Each driven arm of a field robot pivots on a short shaft, 72 of which are needed a year. The arm's hub has a 23 mm bore, is 26.6 mm wide and sits at the middle, where a 5 mm cross pin holds it; two 20 x 32 x 7 mm bearings stand either side with their inner faces 32 mm apart. From one end comes a gearmotor's 12 mm shaft with a 4 x 20 mm key, reaching to 5 mm from the middle, and the other end holds a 12 x 3 mm sensor magnet, magnetised across its diameter, whose field an angle sensor reads. The motor gives 20 Nm at peak in both directions, and the pivot is only partly sheltered from damp.

The shaft has to join four things in a length of 54 mm, so I make it hollow. A 12 mm bore right through takes the motor's shaft at one end and the magnet at the other.

Outside, the middle is 23 mm across and 32 mm long. It carries the hub, and its two shoulders set the distance between the bearings. Both ends are 20 mm, with a light press fit for the inner rings.

The keyway is broached right through, and leaves about 2 mm of wall under the bearing. At 20 Nm the key presses with 3.3 kN on about 24 mm², or 139 MPa. The pin's hole crosses the middle at a right angle to the keyway, and passes 2.5 mm from the end of the motor's shaft. The pin sees 870 N at each side, or 44 MPa in shear.

I turn it from stainless steel 303. It resists damp, and is nearly non-magnetic; plain steel round the magnet would draw off the field that the sensor needs.

CAD program (build123d, mm):

```python
"""Shoulder shaft."""

from build123d import *

TIGHT = 0.01
SLIP = 0.04
LEAD_IN = 0.5
THIN_BEARING = (20, 32, 7)
THIN_SHOULDERS = (23, 27)  # on shaft and in housing
CHEEK_GAP = 32
HUB_PIN = 5
SHAFT_END = 27
ARM_GEAR = dict(d=52, length=56, pilot=THIN_SHOULDERS[1], circle=44, screw=4, shaft=12, reach=25, key=(4, 20), key_z=14, motor_d=60, motor=40, socket=24, brake=0, ratio=53)
UP = (0, 0, 1)
REARWARD = (0, 1, 0)
UNDER_TOP = (Align.CENTER, Align.CENTER, Align.MAX)


def seat(x, y, z, way=UP):
    """A place on a face, with its z pointing out of the work."""
    return Location(Plane((x, y, z), z_dir=way))


def outline(points):
    """A closed sketch through (x, y) corners; (x, y, radius) rounds that corner."""
    turning = sum(a[0] * b[1] - b[0] * a[1] for a, b in zip(points, [*points[1:], points[0]]))
    with BuildSketch(mode=Mode.PRIVATE) as sketch:
        Polygon(*(p[:2] for p in (points if turning > 0 else points[::-1])), align=None)
        for x, y, radius in (p for p in points if len(p) > 2):
            fillet(sketch.vertices().sort_by_distance((x, y, 0))[0], radius)
    return sketch.sketch


def half_section(start, outside, inside=(), edge=LEAD_IN):
    """The (r, z) corners of a round piece. outside and inside list (diameter, z where it ends) from z = start; outer corners get a lead-in."""
    def stairs(steps):
        return [p for (d, z), z0 in zip(steps, (start, *(z for _, z in steps))) for p in (Vector(d / 2, z0), Vector(d / 2, z))]

    ring, points = stairs(outside) + stairs(inside or [(0, outside[-1][1])])[::-1], []
    for before, p, after in zip([ring[-1], *ring], ring, [*ring[1:], ring[0]]):
        cut = min(edge, (p - before).length / 3, (after - p).length / 3)
        if cut > 0.15 and p.X > 0 and (p - before).cross(after - p).Z > 0:
            points += [p + (before - p).normalized() * cut, p + (after - p).normalized() * cut]
        else:
            points.append(p)
    return [(p.X, p.Y) for p in points]


def spun(points):
    """Adds the solid that (r, z) corners sweep round the z axis."""
    revolve(Plane.XZ * outline(points), Axis.Z)


def bore(seats, d, depth):
    with Locations(*seats):
        Cylinder(d / 2, depth, align=UNDER_TOP, mode=Mode.SUBTRACT)


def keyway(shaft, width, start, end, turn=0):
    """A DIN 6885 hub keyway in a bore along z, `turn` from its +x side."""
    with Locations(Pos(0, 0, start) * Rot(0, 0, turn)):
        Box(keyway_top(shaft, width), width, end - start, align=(Align.MIN, Align.CENTER, Align.MIN), mode=Mode.SUBTRACT)


def key_floor(shaft, width):
    return shaft / 2 - {4: 2.5, 5: 3, 6: 3.5}[width]


def keyway_top(shaft, width):
    return key_floor(shaft, width) + width + 0.3


SHAFT_TURNED = half_section(-SHAFT_END, [(THIN_BEARING[0] + TIGHT, -CHEEK_GAP / 2), (THIN_SHOULDERS[0] - SLIP / 2, CHEEK_GAP / 2), (THIN_BEARING[0] + TIGHT, SHAFT_END)], [(ARM_GEAR["shaft"], SHAFT_END)], 0.3)

with BuildPart() as shaft:
    spun(SHAFT_TURNED)
    keyway(ARM_GEAR["shaft"], ARM_GEAR["key"][0], -SHAFT_END, SHAFT_END)
    bore([seat(0, THIN_SHOULDERS[0] / 2, 0, REARWARD)], HUB_PIN, THIN_SHOULDERS[0])

result = shaft.part
```
